- Holds the rotary spline nut that guides a robot's vertical tool shaft, under the nose of the outer arm.
- Datum: shaft axis and the arm's flat underside, z = 0, up positive.
- Arm: Ø65 bore open from below; four M4 threads at x, y = ±26.5 mm. The flat boss around it reaches 47 mm from the axis, but only 44 mm round the arm's nose.
- Nut: outer ring Ø48; flange Ø64 with its underside at z = 3, entered from above; six M4 screws on a 56 mm circle. The ring reaches down to z = −30.
- A gauge that zeroes the shaft's rotation needs a flat reference face beside the nut.
- Side force through the nut: up to 1.3 kN, with the load centred at the shaft's tip.
- Screw heads must not hang below the mounting plate, as tools work close under it.
- Indoor use, light grease. 1,500 a year.

Nearly every working surface is round about the shaft axis, so I turn the part from 6061-T6 bar, then mill flats and holes. The nut bore and the pilot stay concentric.

A 64.96 mm pilot rises 3 mm into the arm's bore and takes the side force: 1,300/(65 × 2) is about 10 MPa over the 2 mm of straight contact. The four screws only clamp.

The plate is 8 mm thick and 89 mm across before its flats. It lies inside the boss but for its two front corners, which overhang by about 0.4 mm and carry nothing there. Its M4 heads lie in open notches 4 mm deep, so they end flush underneath. The nut's screws enter threads 7 mm deep from above.

Below the plate the body flares down to a 52 mm neck with a 2 mm wall. It holds the nut's ring for 21 mm of height and leaves its lower end free. Flats 33 mm from the axis, in front and at both sides, trim the plate and serve the zeroing gauge. Anodising finishes it.

The part in build123d (millimetres):

```python
"""Spline nut housing. Heights count from the robot's floor: the arm's underside, z = 0 in the brief, lies at z = 234 here."""

import math
from build123d import *

PITCH = {3: 0.5, 4: 0.7, 5: 0.8, 6: 1, 8: 1.25}
CLEAR = {3: 3.4, 4: 4.5, 5: 5.5, 6: 6.6, 8: 9}
NUT_TAP = 7
LEAD_IN = 0.5
SPIGOT_PLAY = 0.04
FRAME_LOW = 234
SEAM = 288
NUT_D = 48
NUT_PCD = 56
SPLINE_NUT_Z = 237
HOUSING_R, HOUSING_HALF, HOUSING_THICK, HOUSING_LOW, HOUSING_NECK, HOUSING_FLARE, HOUSING_PILOT = 44.5, 33, 8, 216, 26, 37, 65
HOUSING_SCREWS, HOUSING_NOTCH = [(x, y) for x in (-26.5, 26.5) for y in (-26.5, 26.5)], (10, 4)


def polar(r, angle, about=(0, 0)):
    return about[0] + r * math.cos(math.radians(angle)), about[1] + r * math.sin(math.radians(angle))


def circle_of(d, count, start=0, about=(0, 0)):
    return [polar(d / 2, start + 360 * k / count, about) for k in range(count)]


def turned(*profile):
    """A solid of revolution about z from (radius, z) corners; a third number rounds the corner."""
    with BuildPart(mode=Mode.PRIVATE) as part:
        with BuildSketch(Plane.XZ) as section:
            Polygon(*(corner[:2] for corner in profile), align=None)
            for r, z, radius in (corner for corner in profile if len(corner) == 3):
                fillet(section.vertices().sort_by_distance((r, z))[0], radius)
        revolve(axis=Axis.Z)
    return part.part


def drilled(d, depth, sink=0, sink_depth=0, point=True):
    """What a drill takes out below z = 0, with its counterbore."""
    head = [(sink / 2, 4), (sink / 2, -sink_depth), (d / 2, -sink_depth)] if sink else [(d / 2, 4)]
    return turned((0, 4), *head, (d / 2, -depth), (0, -depth - point * 0.182 * d))


def tap_drill(m, depth):
    """Size and full depth of the drill for a blind thread."""
    return round(m - PITCH[m], 2), depth + 2.5 * PITCH[m]


def tapped(m, depth):
    """A blind thread below z = 0, and the drilled hole under it."""
    core, deep = tap_drill(m, depth)
    return turned((0, 1), (m / 2, 1), (m / 2, -depth), (core / 2, -depth), (core / 2, -deep), (0, -deep - 0.182 * core))


FLIP = Rot(180, 0, 0)


def down_at(points, z):
    return [Pos(x, y, z) for x, y in points]


def up_at(points, z):
    return [Pos(x, y, z) * FLIP for x, y in points]


def cut(tool, places):
    """Takes the tool out of the piece that is being built, at each of the places."""
    add([place * tool for place in places], mode=Mode.SUBTRACT)


NUT_SCREWS = circle_of(NUT_PCD, 6, 30)


def housing_flare():
    """The hollow curve from the neck of the spline nut's housing out to its plate."""
    return (HOUSING_NECK, HOUSING_LOW + 0.5), (HOUSING_NECK + 3.5, HOUSING_LOW + 7), (HOUSING_FLARE, FRAME_LOW - HOUSING_THICK)


plate, pilot = FRAME_LOW - HOUSING_THICK, (HOUSING_PILOT - SPIGOT_PLAY) / 2
with BuildPart() as housing:
    with BuildSketch(Plane.XZ):
        with BuildLine():
            ThreePointArc(*housing_flare())
            Polyline(housing_flare()[2], (HOUSING_R - 1, plate), (HOUSING_R, plate + 1), (HOUSING_R, FRAME_LOW), (pilot, FRAME_LOW), (pilot, SPLINE_NUT_Z - LEAD_IN), (pilot - LEAD_IN, SPLINE_NUT_Z),
                     (NUT_D / 2 + LEAD_IN, SPLINE_NUT_Z), (NUT_D / 2, SPLINE_NUT_Z - LEAD_IN), (NUT_D / 2, HOUSING_LOW), (HOUSING_NECK - 0.5, HOUSING_LOW), housing_flare()[0])
        make_face()
    revolve(axis=Axis.Z)
    with Locations((HOUSING_HALF, 0, 0)):
        Box(4 * HOUSING_R, 2 * HOUSING_HALF, SEAM, align=(Align.MAX, Align.CENTER, Align.MIN), mode=Mode.INTERSECT)
    for x, y in HOUSING_SCREWS:  # the heads lie in open notches
        with BuildSketch(Plane.XY.offset(plate + HOUSING_NOTCH[1])):
            SlotCenterPoint((1.3 * x, 1.3 * y), (x, y), HOUSING_NOTCH[0])
        extrude(amount=-HOUSING_THICK, mode=Mode.SUBTRACT)
    cut(drilled(CLEAR[4], HOUSING_THICK, point=False), up_at(HOUSING_SCREWS, plate + HOUSING_NOTCH[1]))
    cut(tapped(4, NUT_TAP), down_at(NUT_SCREWS, SPLINE_NUT_Z))

result = housing.part
```
